The fastest wheel in the gearbox of a model servo. It takes the motor's torque and hands it to a small pinion on its own axis. z in mm from the servo's base.

- Driver: brass pinion, 9 teeth, module 0.3, 20 degrees, profile shift +0.4, teeth from z 24.1 to 26.2, at 9.02 centres (0.02 over standard). Moulded centres vary by ±0.06.
- Driven pinion: bronze, 11 teeth of module 0.3, shift +0.45. Below z 26.0 its teeth are turned down to 3.5 across, to a free end at z 24.45; the full teeth above form a shoulder.
- Next wheel's underside: z 26.3. A fixed flange below: z 24.4.
- Case walls: 8.0 to each side of the axis.
- Torque 0.028 N·m at stall, both ways; 2,500 rpm, greased. Low noise matters.
- 50,000 a year.

At this mesh the load is small: 0.028 / 0.00765 = 3.7 N. Over a 1.5 face and module 0.3, with a factor of about 4 for the tooth's form, the root sees 33 MPa. Acetal carries that, runs quietly against brass at 2,500 rpm, and comes out of the mould with its teeth finished.

The centres ask for 60 teeth in all, so 51 here. The shift of -0.4 balances the pinion's. That makes the wheel 15.66 across, 0.17 inside the walls. The teeth are 0.05 thinner than theory, so that a short centre distance doesn't jam them.

A round press fit in acetal would relax and slip. The bore therefore copies the turned-down teeth of the pinion and drives by form. It is 0.08 tight on the tooth tips only, to hold the wheel against the shoulder. Gates in a ring round the middle let it shrink evenly and stay round.

The model, in FreeCAD:

```python
"""First wheel."""

import math

import FreeCAD as App
import Part
from FreeCAD import Vector

FIRST_WHEEL = (0.3, 51, -0.4)
FIRST_PINION, SECOND_WHEEL = (0.3, 11, 0.45), (0.3, 49, -0.45)
THIRD_WHEEL = (0.4, 35, -0.4)
OUTPUT_WHEEL = (0.5, 32, -0.4)
PRESSURE_ANGLE = 20
ANODISE = 0.025  # the output wheel's hard coat adds this to a tooth's thickness
BACKLASH = {FIRST_WHEEL: 0.05, SECOND_WHEEL: 0.03, THIRD_WHEEL: 0.02, OUTPUT_WHEEL: 0.02 + ANODISE}
PRESS = 0.04
CRUSH = 0.08
FIRST_Z = 24.5
FIRST_FACE = 1.5
FIRST_STUB_D = 3.5


def slope(degrees):
    return math.tan(math.radians(degrees))


def tip_d(gear):
    module, teeth, shift = gear
    return module * (teeth + 2 + 2 * shift)


def root_d(gear):
    return tip_d(gear) - 4.5 * gear[0]


def thinning(gear):
    return BACKLASH.get(gear, 0)


def teeth_outline(gear):
    """Involute teeth, one of them on +x."""
    module, teeth, shift = gear
    tip, root, base = tip_d(gear) / 2, root_d(gear) / 2, module * teeth / 2 * math.cos(math.radians(PRESSURE_ANGLE))
    roll = lambda r: math.sqrt((r / base) ** 2 - 1) - math.acos(base / r) if r > base else 0
    thick = module * (math.pi / 2 + 2 * shift * slope(PRESSURE_ANGLE)) - thinning(gear)
    half = lambda r: thick / (module * teeth) + roll(module * teeth / 2) - roll(r)
    spot = lambda r, a: Vector(r * math.cos(a), r * math.sin(a), 0)
    foot = root + 0.2 * module  # below it the root is rounded
    start, pitch = max(foot, base), 2 * math.pi / teeth
    radii = [start + (tip - start) * (k / 4) ** 1.5 for k in range(5)]
    edges = []
    for mid in (k * pitch for k in range(teeth)):
        for side in (-1, 1):
            flank = Part.BSplineCurve()
            flank.interpolate([spot(r, mid + side * half(r)) for r in radii])
            edges.append(flank.toShape())
            if start > foot:
                edges.append(Part.LineSegment(spot(foot, mid + side * half(foot)), spot(start, mid + side * half(foot))).toShape())
        edges.append(Part.Arc(spot(tip, mid - half(tip)), spot(tip, mid), spot(tip, mid + half(tip))).toShape())
        edges.append(Part.Arc(spot(foot, mid + half(foot)), spot(root, mid + pitch / 2), spot(foot, mid + pitch - half(foot))).toShape())
    return Part.Face(Part.Wire(Part.sortEdges(edges)[0]))


def stub_minor_d(pinion):
    return round(root_d(pinion) + 0.7 * pinion[0], 1)


def stub_bore(pinion, stub_d, length, press=PRESS):
    """A wheel's bore: the form of its pinion's turned-down teeth, tight on their tips."""
    stub = Part.makeCylinder((stub_d - press) / 2, length)
    stub.rotate(Vector(0, 0, 0), Vector(0, 0, 1), 180)  # puts the seam in a gap between teeth
    core = Part.makeCylinder(stub_minor_d(pinion) / 2, length)
    teeth = teeth_outline(pinion).extrude(Vector(0, 0, length))
    return teeth.common(stub).fuse(core).removeSplitter()


gear = FIRST_WHEEL
z = FIRST_Z
face = FIRST_FACE
on = FIRST_PINION
stub_d = FIRST_STUB_D
press = CRUSH

teeth = teeth_outline(gear).extrude(Vector(0, 0, face))
bore = stub_bore(on, stub_d, face, press)

result = teeth.cut(bore).translated(Vector(0, 0, z))
Part.show(result)
```
